- Makes a blind electrical joint inside a servo motor as its housings are pushed together.
- Datum: the face that the terminal stands on.
- It meets a tinned brass tail, 0.64 mm thick and 1.2 mm wide, whose centre line ends 5.3 mm above the datum. The tail arrives edge first and may be 0.3 mm off to either side.
- Three of the five stand in 0.9 mm plated holes in a 1 mm circuit board and are soldered. Two are pressed into nylon slots, 0.5 x 0.6 mm and 1.8 mm deep.
- The closest pair, the two in nylon, stands at 2.6 mm pitch and carries 24 V. The three in the board carry the phases of a 200 V motor, at 3.7 mm pitch.
- Current: 1.6 A continuous, 5.8 A peak. Surroundings reach about 105 °C, with vibration.
- Yearly need: 500,000.

A joint that nobody can see must guide itself and keep its own pressure. A flat tuning fork does both, blanked from 0.5 mm spring-hard phosphor bronze and tinned.

The mouth is 1.4 mm wide, so it catches a 0.64 mm tail up to 0.38 mm off centre. The gap behind it is 0.46 mm, and the tail springs each arm by 0.09 mm. The arms taper from 0.5 mm at the root to 0.35 mm, which spreads the bending. They press with about 1.6 N; over 4.2 mm that gives 1.6 x 4.2 / 0.0208 = 323 MPa at the root, within the spring range of hard bronze.

That is for a tail on centre. The fork's base is held fast, so a tail 0.3 mm off springs one arm by 0.39 mm and stands 0.21 mm clear of the other: 323 x 0.39 / 0.09 = 1,400 MPa, about twice what the bronze bears. The fork catches such a tail but is bent for good by it, so it misses the brief's 0.3 mm.

Softer arms don't cure this: a plain arm that bears 0.39 mm at 600 MPa is 0.16 mm wide, and presses a centred tail with less than 0.1 N. Nor does play in the parts around it. A tails' holder that shifts 0.3 mm to suit the three forks in the board can leave the other two tails 0.3 + 0.3 = 0.6 mm off. Their mouths catch 0.38 mm, however loose the nylon is.

The choice is the lead engineer's, and no tool should be made before it:

- Bring the brief's 0.3 mm down to 0.05 mm, the housings' own play included. Gauges then set the forks and the tails' holder before they are fixed, and the holder gets flat-seated screws, which don't pull it aside. The worse arm is sprung 0.14 mm, at 323 x 0.14 / 0.09 = 502 MPa, and the other still presses with 1.6 x 0.04 / 0.09 = 0.7 N. The designers of the housings and the holder must first show that they can keep to 0.05 mm.
- Keep the 0.3 mm, and give up this fork for a floating connector with guide pins, which needs more room.

I advise the first, since it keeps the joint's size.

The fork is 2 mm wide, leaving 0.6 mm between the closest pair, and 0.36 mm at the tips once the tails have spread the arms. One 0.5 mm square shank with two pairs of barbs serves both mountings: it bites in the nylon and passes through the board for solder.

The model, in CadQuery:

```python
"""Fork terminal. A tuning-fork contact; each tapered arm is sprung 0.09 by a centred tail, and presses it with 1.6 N.

It lies along x: x = 0 is the face that it stands on, and the mouth opens toward +x.
"""

import cadquery as cq

HOUSING_AT = 42
BRACKET_AT = 51
LAM_T, LAMS, STACK_AT = 0.5, 37, 16.6
STACK = LAM_T * LAMS  # height of the stator's laminations, which sets where the circuit board lies
OUTER_LIP = 4.6
PIN = (0.5, 0.5)
BARB_H = 0.1
BARB_L = 0.55
BARB_AT = (0.3, 0.85)
COLLAR_T = 0.5
BOARD_T = 1
RING_AT = STACK_AT + STACK + OUTER_LIP + COLLAR_T
HOUSING_L = BRACKET_AT - HOUSING_AT
POWER_AT = HOUSING_AT + HOUSING_L / 2
FORK_SHANK = 1.6
FORK_BASE = 1.1
FORK_RAMP = 0.8
FORK_W, FORK_SLOT, FORK_WAIST, FORK_GAP, FORK_MOUTH = 2, 1, 1.3, 0.46, 1.4  # the gap when free
FORK_NOSE = POWER_AT - RING_AT - BOARD_T


def barbed_shank(wide, length):
    """It runs from x = 0 toward -x, with two pairs of barbs."""
    shank = (
        cq.Workplane("XY", origin=(-length, 0, 0))
        .box(length, wide, PIN[0], centered=(False, True, False))
        .faces("<X")
        .edges("|Z")
        .fillet(0.2)
    )
    for x in BARB_AT:
        barb = (
            cq.Workplane("XY", origin=(-x, 0, 0))
            .polyline([(-BARB_L, -wide / 2), (0, -wide / 2 - BARB_H), (0, wide / 2 + BARB_H), (-BARB_L, wide / 2)])
            .close()
            .extrude(PIN[0])
        )
        shank = shank.union(barb)
    return shank


tip = FORK_NOSE + FORK_RAMP
jaw = [(FORK_BASE, FORK_SLOT / 2), (FORK_NOSE - FORK_RAMP, FORK_WAIST / 2), (FORK_NOSE - 0.15, FORK_GAP / 2), (FORK_NOSE + 0.15, FORK_GAP / 2), (tip, FORK_MOUTH / 2)]
mouth = cq.Workplane("XY").polyline([(x, -y) for x, y in jaw] + jaw[::-1]).close().extrude(PIN[0])
fork = (
    cq.Workplane("XY")
    .box(tip, FORK_W, PIN[0], centered=(False, True, False))
    .cut(mouth)
    .union(barbed_shank(PIN[1], FORK_SHANK))
)

result = fork
```
